Please design the replaceable point of a robot's teaching pointer. An operator drives it up to marks on a workpiece and judges the gap by eye, so the point must be easy to see and must lie on the pointer's axis.

It screws into the end of an aluminium rod. The rod's end face is flat and 21 mm across, with a central M8 thread 16 mm deep. Now and then the point will bump a steel part at creeping speed, and a bent or blunt one should be changed by hand in a minute. The shop air is damp. We need 500 a year with new arms, plus spares.

The point wears and gets bumped, so it is a small steel piece of its own on the aluminium rod. Stainless 303 turns freely and does not rust in damp air. The thread, the shoulder and the cone are all round about one axis, so the whole piece comes off a lathe from bar.

The M8 thread ends 14 mm behind the shoulder, 2 mm short of the bottom of the rod's thread. A 6.2 mm neck, 3 mm long, lets the shoulder seat flat on the rod.

The shoulder is 21 mm across, flush with the rod, and has a straight band 2 mm high to grip. From there a cone narrows over 19 mm to a flat of 1 mm. That is fine enough to aim with.

CAD program (CadQuery, mm):

```python
"""Stylus tip."""

import cadquery as cq

STYLUS_TIP = [(8, -14), (8, -3), (6.2, -3), (6.2, 0), (21, 0), (21, 2), (1, 21)]

# The closed profile of a turned piece.
profile = [(0, -14)] + [(d / 2, z) for d, z in STYLUS_TIP] + [(0, 21)]

tip = (
    cq.Workplane("XZ")
    .polyline(profile)
    .close()
    .revolve(360, (0, 0), (0, 1))
    .faces("<Z")
    .edges()
    .chamfer(1)
)

result = tip
```
